The electrics of an outdoor mower sit in a box across its tail, which also ties together two side walls 594 mm apart. Take x from the middle, y rearward from the box's front face and z up from its underside; the roof may be at z 290. Two batteries of 151 × 99 × 98 mm, 3.9 kg each, stand side by side on the floor. A removable rear panel presses a gasket on a seat at y 124, with M5 screws at x ±90 and ±270, 15 mm from top and bottom. Separate strips 11 mm wide, on the side walls, complete that seat at both ends. Through the front pass M20 glands at x ±260, z 248; an M25 gland at x −250, z 190; M16 sockets at x ±215, ±180 and 145, z 250; an M10 aerial at x 105, z 250; and a 60 × 78 mm regulator at x −222, z 81. A control board and power units also mount on the front wall. Rain falls on the roof. Build 600 a year.

Rain decides the construction: roof, front wall and floor are one sheet, so there is no seam across the top. I fold 2 mm S235 into a channel with lips, 594 mm wide, and the machine's side walls close its ends.

The lips stand 26 mm high at the rear. They give the gasket a flat seat along top and bottom and stiffen the long open edges. Self-clinching nuts go into their 6.4 mm holes, because 2 mm sheet is too thin for a good M5 thread. There are four bends, and the lips are folded first, while the sheet is still open.

Between front wall and lips there is 120 mm. A battery takes 99 mm, which leaves room for its strap, and it is lifted in over the lower lip.

The control board and most power units hang on the front wall, on studs and standoffs that close their own holes, so these fixings need no seals. The regulator has an opening of 61 × 79 mm and four screw holes.

CAD program (FreeCAD, mm):

```python
"""Electric box, in the machine's coordinates: the brief's origin is at (0, 305, 280)."""

import FreeCAD as App
import Part
from FreeCAD import Vector

SIDES = (1, -1)  # left, right
CLEAR = {3: 3.4, 4: 4.5, 5: 5.5, 6: 6.6, 8: 9, 10: 11, 12: 13}  # clearance holes
STANDOFF_HOLE, CLINCH_HOLE = 4.2, 6.4  # for self-clinching M3 standoffs and M5 nuts
HALF = 300
TAIL = 435
TOP = 570
SIDE_T = 3
INSIDE = HALF - SIDE_T
BOX_Y, BOX_Z, BOX_T, BOX_BEND, BOX_LIP = 305, 280, 2, 2, 26
FOAM_SEATED = 4
LIP_Y = TAIL - BOX_T - FOAM_SEATED
MOTOR_GLAND = 20
GENERATOR_GLAND = 25
WALL_SOCKET = 16
AERIAL_STUD = 10
MOTOR_GLANDS, GENERATOR_GLAND_AT = [(s * 260, 528) for s in SIDES], (-250, 470)
WALL_SOCKETS = {name: (x, 530) for name, x in (("left lamp", 215), ("left lift", 180), ("engine", 145), ("right lift", -180), ("right lamp", -215))}
AERIALS = [(105, 530), (220, 500)]  # outside the steel box, one in the open bay and one on the rear panel
PANEL_SCREW_X, PANEL_SCREW_IN = (-270, -90, 90, 270), 15
BATTERY_L = 151
STRAP_Z = (320, 360)
STRAP_EAR = 30
BOARD_AT = (0, 468)
BOARD_HOLES = (75, 100)
DRIVER_X, DRIVER_Z, DRIVER_FEET = 160, 464, 96
REGULATOR_AT = (-222, 361)
CONTACTOR_AT = (240, 352)
FUSE_AT = (240, 401)
UNIT_FEET = 76
REGULATOR_CASE, REGULATOR_HOLES = (60, 78, 26), (48, 98)  # its terminals come through the wall


def rounded_box(low, high, axis, radius):
    """A box between two corners, with its edges along the axis rounded."""
    block = Part.makeBox(*(high - low), low)
    edges = [e for e in block.Edges if abs(e.tangentAt(e.FirstParameter).dot(axis)) > 0.99]
    return block.makeFillet(radius, edges)


def holes(d, places, y):
    """Cutters through one sheet thickness, from y towards the tail, at points (x, z)."""
    return [Part.makeCylinder(d / 2, BOX_T, Vector(x, y, z), Vector(0, 1, 0)) for x, z in places]


PANEL_SCREWS = [(x, z) for z in (BOX_Z + PANEL_SCREW_IN, TOP - PANEL_SCREW_IN) for x in PANEL_SCREW_X]
STRAP_STUDS = [(s * (BATTERY_L + STRAP_EAR - 8), sum(STRAP_Z) / 2) for s in SIDES]
BOARD_SCREWS = [(BOARD_AT[0] + a * BOARD_HOLES[0], BOARD_AT[1] + b * BOARD_HOLES[1] / 2) for a in (-1, 0, 1) for b in SIDES]
UNIT_STUDS = [(s * DRIVER_X, DRIVER_Z + k * DRIVER_FEET / 2) for s in SIDES for k in SIDES] + [(x + k * UNIT_FEET / 2, z) for x, z in (CONTACTOR_AT, FUSE_AT) for k in SIDES]
REGULATOR_SCREWS = [(REGULATOR_AT[0] + a * REGULATOR_HOLES[0] / 2, REGULATOR_AT[1] + b * REGULATOR_HOLES[1] / 2) for a in SIDES for b in SIDES]

# the folded sheet, open at both ends and between the lips
box = rounded_box(Vector(-INSIDE, BOX_Y, BOX_Z), Vector(INSIDE, LIP_Y, TOP), Vector(1, 0, 0), BOX_BEND + BOX_T)
box = box.cut(rounded_box(Vector(-INSIDE - 1, BOX_Y + BOX_T, BOX_Z + BOX_T), Vector(INSIDE + 1, LIP_Y - BOX_T, TOP - BOX_T), Vector(1, 0, 0), BOX_BEND))
box = box.cut(Part.makeBox(2 * INSIDE + 2, BOX_T + 2, TOP - BOX_Z - 2 * BOX_LIP, Vector(-INSIDE - 1, LIP_Y - BOX_T - 1, BOX_Z + BOX_LIP)))

cutters = []
for d, places in ((MOTOR_GLAND, MOTOR_GLANDS), (GENERATOR_GLAND, [GENERATOR_GLAND_AT]), (WALL_SOCKET, WALL_SOCKETS.values()), (AERIAL_STUD, AERIALS[:1])):
    cutters += holes(d + 0.4, places, BOX_Y)
for d, places in ((STANDOFF_HOLE, BOARD_SCREWS), (4, UNIT_STUDS), (5, STRAP_STUDS)):  # blind standoffs and studs close their holes
    cutters += holes(d, places, BOX_Y)
x, z = REGULATOR_AT
w, h = (REGULATOR_CASE[0] + 1) / 2, (REGULATOR_CASE[1] + 1) / 2
cutters.append(rounded_box(Vector(x - w, BOX_Y - 5, z - h), Vector(x + w, BOX_Y + BOX_T + 5, z + h), Vector(0, 1, 0), 3))
cutters += holes(CLEAR[5], REGULATOR_SCREWS, BOX_Y)
cutters += holes(CLINCH_HOLE, PANEL_SCREWS, LIP_Y - BOX_T)

result = box.cut(cutters)
Part.show(result)
```
